- This is one of the two sides of a category 2 lower hitch link. They stand 36 mm apart.
- Distances run from the pivot along the link.
- At 0: a 50 mm pivot tube, which passes through both sides and is fixed to them.
- At 280 mm: a 30 mm pin for the lift rod, whose eye is 35 mm wide and sits between the sides.
- At 800 mm: the centre of a bought hook. Its tang, 36 mm thick and about 50 mm high, starts at 650 mm and is fixed between the sides.
- Worst case: 15 kN across the link at the hook, when the lift stalls against a stuck tool.
- Crops pass below, so keep within 70 mm under the pivot line.
- 80 a year, used outdoors.

The link is a beam held at the pivot and the lift rod, with its load out at the hook. Bending peaks at the rod pin: 15 kN × 520 mm = 7.8 kN m. Two 12 mm plates, 92 mm deep there and less the pin hole, have a section modulus of 31,000 mm³. That gives about 250 MPa, which S355 carries.

Depth follows the bending: 85 mm at the pivot, 92 mm at the rod and 66 mm at the hook. The underside stays straight at 42 mm below the pivot line, clear of the crop.

The plate ends at 715 mm and so laps 65 mm over the hook's tang for the weld. It is a flat laser-cut piece. The pivot hole is 50.3 mm and the pin hole 30.3 mm, so tube and pin slip in.

CAD program (FreeCAD, mm):

```python
"""Lower link."""

import math
import FreeCAD as App
import Part
from FreeCAD import Vector

PIN_HOLE = 30.3
BOSS_OD = 50
BOSS_HOLE = BOSS_OD + 0.3
LUG_T = 12
LINK_LENGTH = 800
LINK_ROD_AT = 280


def outline(points, x=0):
    corners = [Vector(x, p[0], p[1]) for p in points]
    edges, first, last = [], None, None
    for i, (corner, p) in enumerate(zip(corners, points)):
        start = end = corner
        arc = None
        if len(p) == 3:
            radius = p[2]
            back = (corners[i - 1] - corner).normalize()
            ahead = (corners[(i + 1) % len(corners)] - corner).normalize()
            half = back.getAngle(ahead) / 2
            start = corner + back * (radius / math.tan(half))
            end = corner + ahead * (radius / math.tan(half))
            middle = corner + (back + ahead).normalize() * (radius / math.sin(half) - radius)
            arc = Part.Arc(start, middle, end).toShape()
        if last is None:
            first = start
        else:
            edges.append(Part.LineSegment(last, start).toShape())
        if arc:
            edges.append(arc)
        last = end
    edges.append(Part.LineSegment(last, first).toShape())
    return Part.Face(Part.Wire(edges))


def plate(points, thickness, holes=()):
    """A flat plate, half of it on each side of the YZ plane."""
    part = outline(points, -thickness / 2).extrude(Vector(thickness, 0, 0))
    for y, z, d in holes:
        part = part.cut(Part.makeCylinder(d / 2, thickness + 2, Vector(-thickness / 2 - 1, y, z), Vector(1, 0, 0)))
    return part


LINK_END = LINK_LENGTH - 85
LINK_HALF = 42


def make_lower_link():
    """One of a link's two sides."""
    shape = [(-LINK_HALF, LINK_HALF, 38), (LINK_ROD_AT, 50, 200), (LINK_END, 24), (LINK_END, -LINK_HALF, 10), (-LINK_HALF, -LINK_HALF, 38)]
    return plate(shape, LUG_T, [(0, 0, BOSS_HOLE), (LINK_ROD_AT, 0, PIN_HOLE)])


result = make_lower_link()
Part.show(result)
```
